Needed: 24 a year, to join a lander's leg tubes to their rod ends. All distances run along the strut from the centre of the rod end's eye.

- The rod end has an M12 thread from 21 to 54, with a 6 mm lock nut on it. Its eye is 32 across, and its length must be adjustable by a few millimetres.
- The aluminium tube, 40 outside and 30 bore as drawn, begins at 54. A 4 mm cross hole passes through it at 78.
- At touchdown the strut carries 1.1 kN along its axis and 1.5 kN across it at the eye.
- Vacuum, and lunar day heat.
- No welding: it would soften the tube.

The tube cannot be welded, so the plug is glued in and secured by a 4 mm cross pin at 78. It is turned from 6061 bar, which expands with the tube.

The spigot is 29.6 mm across and 40 long. The 0.4 mm of gap takes a drawn tube without boring and leaves room for the glue. Along the axis the glue sees only about 0.3 MPa. The long spigot is there for the side load: 1.5 kN × 54 mm = 81 N m at the tube's mouth, or 33 MPa in the plug. Its narrow end, round the thread, sees about 79.

A 4 mm collar as wide as the tube stops it at 54. From there a cone narrows to 20 mm at 36, where the lock nut bears. That leaves the nut room to move toward the eye.

The M12 thread is 22 mm deep and holds 18 mm of the rod end, one and a half diameters. Its drilled hole ends about 10 mm before the pin, so neither weakens the other.

The model, in build123d:

```python
"""Strut plug."""

from collections import namedtuple
from functools import cache
from build123d import *

STRUT_D = 40
STRUT_BORE = 30
TIE_BORE = 22
PLUG_AT = 36
TUBE_AT = 54
PLUG_PIN_AT = 78
PLUG_END = 94
GLUE_GAP = 0.4  # on the diameter, so that tube as drawn goes in
Y = Vector(0, 1, 0)
Z = Vector(0, 0, 1)
PITCH = {3: 0.5, 4: 0.7, 5: 0.8, 6: 1, 8: 1.25, 10: 1.5, 12: 1.75, 16: 2}


def frame(origin, z, x=None):
    return Location(Plane(origin=origin, x_dir=x, z_dir=z))


Opening = namedtuple("Opening", "kind at along d depth blind pitch")


def hole(kind, at, along, d, depth, blind=False, pitch=None):
    return Opening(kind, Vector(at), Vector(along).normalized(), d, depth, blind, pitch or (PITCH[d] if kind == "tap" else 0))


def tapped(at, along, d, depth, pitch=None):
    """A blind thread."""
    return hole("tap", at, along, d, depth, True, pitch)


@cache
def hole_shape(kind, d, depth, blind, pitch):
    r, core, lead = d / 2, (d - pitch) / 2, 0.5
    mouth = {"ream": [(r + lead, -lead), (r + lead, 0), (r, lead)], "bore": [(r + lead, -lead), (r + lead, 0), (r, lead)],
             "sink": [(r + depth * 0.57, -lead), (r + depth * 0.57, 0), (r, depth * 0.57)]}.get(kind, [(r, -lead)])
    if kind in ("pocket", "bore"):
        end = [(r, depth), (0, depth)]
    elif blind:
        full = depth + 3 * pitch
        end = [(r, depth), *([(core, depth), (core, full)] if pitch else []), (0, full + 0.6 * core)]
    else:
        end = [(r, depth + lead), (0, depth + lead)]
    return Solid.revolve(Face(Wire.make_polygon([(x, 0, z) for x, z in [(0, -lead), *mouth, *end]])), 360, Axis.Z)


def cutters(holes):
    return [frame(h.at, h.along) * hole_shape(h.kind, h.d, h.depth, h.blind, h.pitch) for h in holes]


def half_section(outline):
    """The face of a turned outline of (radius, z); a third number is the radius of the arc that leads to that point."""
    with BuildSketch(Plane.XZ) as section:
        with BuildLine():
            for start, end in zip(outline, [*outline[1:], outline[0]]):
                if len(end) == 3:
                    RadiusArc(start[:2], end[:2], end[2])
                else:
                    Line(start[:2], end)
        make_face()
    return section.sketch


def turned(outside, inside=None, holes=()):
    """A piece turned about z. Both outlines run from low z to high z."""
    with BuildPart() as piece:
        revolve(half_section([*outside, *(inside or [(0, outside[0][1]), (0, outside[-1][1])])[::-1]]), Axis.Z)
        if holes:
            add(cutters(holes), mode=Mode.SUBTRACT)
    return piece.part


def cross_pin(z, width):
    return hole("drill", (0, width / 2, z), -Y, 4, width)


def spigot(bore):
    """The end of a plug, which is glued into a tube."""
    r = (bore - GLUE_GAP) / 2
    return [(r, TUBE_AT), (r, PLUG_END - 1), (r - 1, PLUG_END)]


PLUG_OUTLINE = [(10, PLUG_AT), (STRUT_D / 2, TUBE_AT - 4), (STRUT_D / 2, TUBE_AT), *spigot(STRUT_BORE)]
ROD_END_THREAD = tapped((0, 0, PLUG_AT), Z, 12, 22)
PLUG_PIN_HOLE, TIE_END_PIN_HOLE = (cross_pin(PLUG_PIN_AT, bore) for bore in (STRUT_BORE, TIE_BORE))


@cache
def make_strut_plug():
    return turned(PLUG_OUTLINE, holes=[ROD_END_THREAD, PLUG_PIN_HOLE])


result = make_strut_plug()
```
